Joins a lift's motor, lead screw bearings and upright channel. Datum: screw axis; z = 0 at the channel's top end; +x toward its closed side.

- Channel inside: y ±9, x -11 (open) to +8. Its 5 mm floor has countersunk M3 holes at y ±6.5, z -5.
- Two 695 bearings (5 x 13 x 4), stacked from z -23 up. A 9 mm locknut, 3 high, lies above them and is tightened from above with a tube key.
- A bearing retainer below: M2 screws at (5.9, 6.8) and (-5.9, -6.8).
- Coupling: 14 mm across, z 5 to 20; set screws at z 8 and 17, reached from -x.
- Motor: NEMA 11, 28 mm square, pilot 22 x 2, M2.5 threads on a 23 mm square; its shaft, 10.5 long, ends at z 12.5.
- Axial load: 77 N either way.
- 120 pieces yearly.

One milled piece of 6061 does three jobs: a 28 mm square head that stands on the channel's end, and a tail 22.7 mm long that plugs into the channel. Downward load so goes straight into the channel, and two M3 screws hold the tail.

The motor's shaft length sets the head's height at 23 mm. From below, a 13 mm bore takes both bearings, 7.7 mm deep, against a step. Above it the bore stays 9.6 mm or wider up to the coupling's room, so the locknut and its key come down from the top before the motor goes on.

That depth, +0/-0.05, lets the retainer clamp the bearings. The pair is nominally 8 mm, but each bearing may be up to 0.12 mm narrower, so in a bore 8 mm deep the screw could shift by up to 0.24 mm when its load turns. At 7.7 mm the pair stands 0.06 to 0.35 mm proud of the tail, and the retainer grips it. The 0.3 mm comes off the tail's end; the step stays at z -15, which keeps bearings and screw in their places.

The head's corners are cut away under a 5.5 mm flange, which lets M2.5 screws reach the motor from below. The coupling turns in a 16 mm bore, and two 4.2 mm side holes reach its set screws.

Bearing seat and motor pilot need two set-ups. I bore the pilot 22.3 mm, so the motor can be lined up on the coupling before it is tightened.

The part in CadQuery (millimetres):

```python
"""Motor block."""

import cadquery as cq

LEAD_IN = 0.5
NEMA_SIDE, NEMA_PITCH, NEMA_PILOT, NEMA_PILOT_H = 28, 23, 22, 2  # NEMA 11 flange
PROFILE_Z, PROFILE_L = 102, 311
PROFILE_LEFT = -11
PROFILE_RIGHT = 13
CHANNEL_W = 18
CHANNEL_FLOOR = 8
LIFT_BEARING = 5, 13, 4  # 695
BEARING_PROUD = 0.3  # the tail ends short of the bearings, so that the retainer grips them; their bore is 7.7 deep, +0/-0.05
LIFT_NUT, NUT_WAY_D = (5, 9, 7.2, 3), 9.6
MOTOR_BLOCK_H, MOTOR_BLOCK_TAIL, MOTOR_FLANGE_T, CORNER_ROOM, CORNER_R, COUPLING_ROOM = 23, 23, 5.5, 6, 5, 16
PILOT_ROOM = NEMA_PILOT + 0.3  # the motor is lined up on its beam coupling before its screws are tightened
COUPLING_Z = 418
COUPLING_L = 15
RETAINER_T = 4

PROFILE_TOP = PROFILE_Z + PROFILE_L
METRIC = {  # pitch, core, clear
    2: (0.4, 1.6, 2.4),
    2.5: (0.45, 2.05, 2.9),
    3: (0.5, 2.5, 3.4),
}
MOTOR_BLOCK_SCREWS = 3, 10  # diameter, length
LIFT_MOTOR_SCREWS = 2.5, 8
RETAINER_SCREWS = 2, 8


def bore(d, start, end):
    """A round hole on the screw's axis, from height start to height end."""
    return cq.Workplane("XY", origin=(0, 0, start)).circle(d / 2).extrude(end - start)


def tap_holes(seats, d, length):
    """Blind, with the tap drill's run-out."""
    pitch, core, _ = METRIC[d]
    threads = seats.circle(d / 2).extrude(length + 2 * pitch)
    return threads.union(seats.circle(core / 2).extrude(length + 4 * pitch))


def channel_plug(height):
    """What reaches into the profile's channel."""
    return (
        cq.Workplane("XY")
        .center((PROFILE_LEFT + CHANNEL_FLOOR) / 2, 0)
        .rect(CHANNEL_FLOOR - PROFILE_LEFT, CHANNEL_W - 0.2)
        .extrude(-height)
        .edges("|Z")
        .fillet(1)
    )


side, seat, tail = NEMA_SIDE / 2, 2 * LIFT_BEARING[2] - BEARING_PROUD, MOTOR_BLOCK_TAIL - BEARING_PROUD
flange_z = MOTOR_BLOCK_H - MOTOR_FLANGE_T

# room for the motor's screws
corners = (
    cq.Workplane("XY", origin=(0, 0, flange_z))
    .rarray(NEMA_SIDE, NEMA_SIDE, 2, 2)
    .rect(2 * CORNER_ROOM, 2 * CORNER_ROOM)
    .extrude(-MOTOR_BLOCK_H - MOTOR_BLOCK_TAIL)
    .edges("|Z")
    .fillet(CORNER_R)
)
holder = (
    cq.Workplane("XY")
    .rect(NEMA_SIDE, NEMA_SIDE)
    .extrude(MOTOR_BLOCK_H)
    .edges("|Z")
    .fillet(1)
    .union(channel_plug(tail))
    .cut(corners)
)

# the motor's pilot and the coupling
holder = (
    holder.cut(bore(PILOT_ROOM, MOTOR_BLOCK_H - NEMA_PILOT_H - 0.3, MOTOR_BLOCK_H))
    .faces(">Z")
    .edges(cq.selectors.RadiusNthSelector(-1))
    .chamfer(LEAD_IN)
    .cut(bore(COUPLING_ROOM, 3, MOTOR_BLOCK_H))
)

# the bearings
holder = (
    holder.cut(bore(LIFT_BEARING[1], -tail, seat - tail))
    .faces("<Z")
    .edges(cq.selectors.RadiusNthSelector(-1))
    .chamfer(0.3)
    .cut(bore(LIFT_NUT[1] + 1.5, -tail, seat + LIFT_NUT[3] + 1 - tail))
    .cut(bore(NUT_WAY_D, -tail, MOTOR_BLOCK_TAIL + 4 - tail))  # the locknut and its tube key come down here
)

# the way to the coupling's grub screws
grub_holes = (
    cq.Workplane("ZY", origin=(1 - COUPLING_ROOM / 2, 0, COUPLING_Z - PROFILE_TOP))
    .pushPoints([(3, 0), (COUPLING_L - 3, 0)])
    .circle(4.2 / 2)
    .extrude(side)
)
motor_holes = (
    cq.Workplane("XY", origin=(0, 0, flange_z - 1))
    .rarray(NEMA_PITCH, NEMA_PITCH, 2, 2)
    .circle(METRIC[LIFT_MOTOR_SCREWS[0]][2] / 2)
    .extrude(LIFT_MOTOR_SCREWS[1] + 1)
)
block_seats = cq.Workplane("ZY", origin=(PROFILE_RIGHT, 0, -5)).pushPoints([(0, -6.5), (0, 6.5)])
retainer_seats = cq.Workplane("XY", origin=(0, 0, -MOTOR_BLOCK_TAIL - RETAINER_T)).pushPoints(
    [(-5.9, -6.8), (5.9, 6.8)]
)
holder = (
    holder.cut(grub_holes)
    .cut(motor_holes)
    .cut(tap_holes(block_seats, *MOTOR_BLOCK_SCREWS))
    .cut(tap_holes(retainer_seats, *RETAINER_SCREWS))
)

result = holder
```
